Technicians need to read what the connector under a buoy is for. Please design the label that lies on the flat outer face of the lower end cap.

Seen from above, with the cap's centre as datum:

- the connector, which takes external power, stands at radius 42 mm, 177 degrees. Its hexagon is 19 mm across flats, and it seals directly on the cap's face.
- a zinc disc, 51 mm in diameter, sits in a 52 mm recess at radius 41 mm, 101 degrees. It must touch the cap.
- spacers 13 mm in diameter stand at radius 75.5 mm, and screw washers 12 mm in diameter at radius 76.5 mm. Both bear on the cap.

The label carries no load. It stays under sea water and gets scrubbed clean. Twenty a year.

Nothing may lie under the seal, the zinc or the spacers, so the label has to be thin and stay out of their way. I use 0.5 mm self-adhesive polycarbonate film, which stands scrubbing. It is laser-cut, so 20 a year need no die. A blank film would name nothing, so EXTERNAL POWER stands beside the connector in black letters 5 mm high. They are printed in reverse on the back of clear film, where scrubbing can't reach them. A light grey ground is printed over the letters, because the cap behind them is nearly black.

The disc is 130 mm in diameter. The nearest spacer begins at radius 69 mm, which leaves 4 mm. The openings leave less: 1 mm round the connector's corners and 0.5 mm round the zinc. So both are fitted first and the film is laid round them; stuck on by eye before them, it could end up under the zinc.

The connector's opening is 24 mm. Its hexagon is about 22 mm over the corners, so it turns freely and seats on the cap itself.

The opening for the zinc is 52 mm, the same as the recess. It reaches out to radius 67 mm, past the film's edge, and so becomes an open notch. Left sharp, the film would end in a point of about 18 degrees on each side of the notch's mouth, which scrubbing would lift. So both points are rounded to a radius of 2 mm, which takes them back by about 8 mm and widens the mouth from 25 to 38 mm. About 13 mm of film remains between the two openings.

The model, in build123d:

```python
"""Lower port plate, seen from above: the glued face is on top, at z = 0.5, and the film is read from below."""

import math
from build123d import *

LOWER_HOLLOW = 29
RELIEF_R = 22
RELIEF_TURN = 320
PORT_R = 42
PORT_FACE = 24
POWER_PORT = 177
ANODE_PLAY = 1
FILM_D, FILM_T = 130, 0.5
FILM_ROUND = 2  # on the film's points beside the notch's mouth
ANODE_D = 51
ANODE_R = 41
ANODE_BOLT_R = 53
ANODE_TURN = 101
GUARD_R = 75.5
GUARD_TURN = -22.5


def polar(r, turn):
    return r * math.cos(math.radians(turn)), r * math.sin(math.radians(turn))


def circle_of(r, count, start=0):
    return [polar(r, start + 360 * k / count) for k in range(count)]


GUARD_HOLES = circle_of(GUARD_R, 4, GUARD_TURN)
LOWER_CAP = dict(out=-1, hollow=LOWER_HOLLOW, ports=[polar(PORT_R, POWER_PORT)], tapped=GUARD_HOLES,
                 anode=[(polar(ANODE_R, ANODE_TURN), polar(ANODE_BOLT_R, ANODE_TURN))], relief=[polar(RELIEF_R, RELIEF_TURN)])


def port_plate(*openings, mouth=None):
    """The self-adhesive film that names the ports; each opening is given by its places and its size, and a notch also by its mouth."""
    with BuildPart() as film:
        with BuildSketch() as outline:
            Circle(FILM_D / 2)
            for places, d in openings:
                with Locations(*places):
                    Circle(d / 2, mode=Mode.SUBTRACT)
            if mouth:
                fillet(outline.vertices().sort_by_distance((*mouth, 0))[:2], FILM_ROUND)
        extrude(amount=FILM_T)
    return film.part


# EXTERNAL POWER is printed in reverse on the glued face, beside the connector's opening
result = port_plate((LOWER_CAP['ports'], PORT_FACE), ([polar(ANODE_R, ANODE_TURN)], ANODE_D + ANODE_PLAY), mouth=polar(FILM_D / 2, ANODE_TURN))
```
